A waiter robot needs a housing that carries the stub axle of one driven wheel on the outer face of a 3 mm side plate; measured outward from that face, its two sealed 6204 bearings (20 x 47 x 14) lie at -2 to 12 mm and at 36 to 50 mm, with a spacer tube between their inner rings. The plate has a 56.2 mm hole on the axle's line and four 6.6 mm holes on a 74 mm circle, for M6 screws put in from inside, and the covers leave 94 mm of diameter over the first 10 mm and 76 mm beyond. The tyre's middle is 55 mm out and may press with 500 N as it crosses a door strip, the drive belt runs 17 mm inward of that face and pulls the axle rearward with up to 630 N, floors are mopped wet, and we need 60 a year.

The wheel overhangs the outer bearing by 12 mm, so with centres 38 mm apart that bearing takes 500 x 50 / 38 = 658 N and the inner one 158 N the other way. The belt, 22 mm inward of the inner bearing's middle, adds 630 x 60 / 38 = 995 N there and 630 x 22 / 38 = 365 N at the outer one. Even added straight up, 1153 N on the inner and 1023 N on the outer are small for a 6204, which bears over 6 kN at rest, so the housing only has to hold them in line.

Everything is round, so I turn it from 6061 bar, which needs no tooling at 60 a year and doesn't rust on a wet floor. A 47 mm seat at each end stops against a 42 mm bore between them, which sets the bearings' places. The barrel is 60 mm across, leaving 6.5 mm of wall round the seats and room inside the 76 mm opening.

A 56 mm spigot, 3 mm long, centres the housing in the plate and carries the inner bearing partly inside the plate's thickness. The flange is 90 mm across and 8 mm thick, with four M6 threads right through, so the screws need no nuts behind the wheel.

The model, in OpenSCAD:

```openscad
// Bearing housing.

$fn = 96;

HOUSING_L = 50;
HOUSING_BOLTS = 74;
eps = 0.01;

function circle_of(diameter, count, start = 0) =
    [for (k = [0 : count - 1]) diameter / 2 * [cos(start + 360 * k / count), sin(start + 360 * k / count)]];

HOUSING_POINTS = circle_of(HOUSING_BOLTS, 4, 45);
HOUSING_PROFILE = [
    [21, 12], [23.5, 12], [23.5, -2.5], [24, -3], [27.5, -3], [28, -2.5], [28, 0],
    [45, 0], [45, 8], [30, 8], [30, HOUSING_L - 1], [29, HOUSING_L],
    [24, HOUSING_L], [23.5, HOUSING_L - 0.5], [23.5, HOUSING_L - 14], [21, HOUSING_L - 14]
];

module housing_taps(d = 6, depth = 8) {
    for (p = HOUSING_POINTS)
        translate([p.x, p.y, -eps])
            cylinder(d = d, h = depth + 2 * eps);
}

module housing() {
    difference() {
        rotate_extrude() polygon(HOUSING_PROFILE);
        housing_taps();
    }
}

housing();
```
